Design the rear housing of a self-sealing hose coupling, 500 a year. Zero is its rear face, and sizes run forward.

- Rear: a 316L port stub with a weld bevel, 20 mm at the root, and a pilot 18.95 x 0.8 mm that needs a 19 mm bore.
- Front: the nose housing, 40 mm across, butts at 24.5. It has an M30 x 1 thread 8.5 mm long, then a 27.9 mm seal bore from 36.5 to 41.3, where it ends in a 22 mm passage. A stock O-ring, 25.12 x 1.78, seals in that bore.
- Inside: a spring holder, 21.95 mm across its legs, stands with its rear face at 24 and is pushed back by 50 to 85 N. Its 9.5 mm hub reaches back to 9.

The joint is tightened to 50 N m and opened for service. The inside sees 64 bar, vacuum, solvents and coolant at -15 to 130 °C.

The rear end is welded, so I take 316L. A 32 mm hexagon bar brings its own spanner faces; it is sawn, then turned from both ends, with the corners turned to 36 mm.

The spigot is 16.5 mm long, which leaves 0.3 mm before the end of the seal bore, so the hexagon butts first. The M30 x 1 thread starts after a 2 mm relief. The O-ring groove, 25.2 mm and 2.4 wide, lies ahead of the thread and keeps it dry. It squeezes the ring by 24% and is filled to 77%.

From the front, a 22 mm chamber runs back to a shoulder at 24 mm, where the 19 mm bore begins. That seats the holder well away from the weld's heat. The thinnest wall is 1.6 mm, under the groove, and 64 bar gives 6.4 × 22/(2 × 1.6) = 44 MPa there.

The part in build123d (millimetres):

```python
"""Adapter."""

from math import copysign
from build123d import *

LENGTH = 94
EDGE = 0.3  # broken edges
CHAMFER = 0.5
PLAY = 0.05  # of close fits, on the diameter
GLAND_EDGE, GLAND_R = 0.15, 0.2  # seal grooves to ISO 3601-2
STUB_L = 20
PILOT_R = 0.2
HEX_AF, HEX_D, HEX_L = 32, 36, 24.5
THREAD_D, PITCH, THREAD_END = 30, 1, 10  # M30 x 1
RELIEF_W, SPIGOT_RELIEF_D = 2, 28.4
SPIGOT_L, CHAMBER_D, ADAPTER_BORE = 16.5, 22, 19
JOINT_BORE, JOINT_GROOVE_D, JOINT_GROOVE_W, JOINT_GROOVE_AT = 27.9, 25.2, 2.4, 12.8
FINS_END = 10
LEG_L = 6
SPRING_L = 34
ADAPTER_L = HEX_L + SPIGOT_L
SPRING_X = LENGTH - FINS_END - SPRING_L
HOLDER_X = SPRING_X - LEG_L


def gland(mouth, floor, z, width):
    """Outline of a seal groove, with broken edges and round roots."""
    lip, end = mouth + copysign(2 * GLAND_EDGE, floor - mouth), z + width
    return [(mouth, z - GLAND_EDGE), (lip, z), (floor, z, GLAND_R), (floor, end, GLAND_R), (lip, end), (mouth, end + GLAND_EDGE)]


HEX_CORNERS = [(HEX_D - 2 * CHAMFER, 0), (HEX_D, CHAMFER), (HEX_D, HEX_L - CHAMFER), (HEX_AF + 1, HEX_L)]
SPIGOT = [(JOINT_BORE - PLAY - 2 * EDGE, ADAPTER_L), (JOINT_BORE - PLAY, ADAPTER_L - EDGE),
          (JOINT_BORE - PLAY, HEX_L + THREAD_END), (THREAD_D, HEX_L + THREAD_END - PITCH), (THREAD_D, HEX_L)]
JOINT_GLAND = gland(JOINT_BORE - PLAY, JOINT_GROOVE_D, HEX_L + JOINT_GROOVE_AT, JOINT_GROOVE_W)
WELD_END = [(ADAPTER_BORE + 2 * PILOT_R, 0), (ADAPTER_BORE, PILOT_R)]
CHAMBER = [(CHAMBER_D + 2 * EDGE, ADAPTER_L), (CHAMBER_D, ADAPTER_L - EDGE),
           (CHAMBER_D, HOLDER_X - STUB_L), (ADAPTER_BORE, HOLDER_X - STUB_L)]


def section(*corners):
    """Half section of a turned shape about z."""
    with BuildSketch(Plane.XZ) as half:
        with BuildLine():
            Polyline([(d / 2, z) for d, z, *_ in corners], close=True)
        make_face()
        for d, z, *radius in corners:
            if radius:
                fillet(half.vertices().sort_by_distance((d / 2, z))[0], *radius)
    return half.sketch


def ring(inner, outer, z, width):
    """Half section of a plain ring or groove."""
    return section((inner, z), (outer, z), (outer, z + width), (inner, z + width))


with BuildPart() as adapter:
    revolve(section(*HEX_CORNERS, *SPIGOT[::-1], *CHAMBER, *WELD_END[::-1]), Axis.Z)
    with BuildSketch():
        RegularPolygon(HEX_AF / 2, 6, major_radius=False)
    extrude(amount=ADAPTER_L, mode=Mode.INTERSECT)
    revolve(ring(SPIGOT_RELIEF_D, THREAD_D, HEX_L, RELIEF_W), Axis.Z, mode=Mode.SUBTRACT)
    revolve(section(*JOINT_GLAND), Axis.Z, mode=Mode.SUBTRACT)

result = adapter.part
```
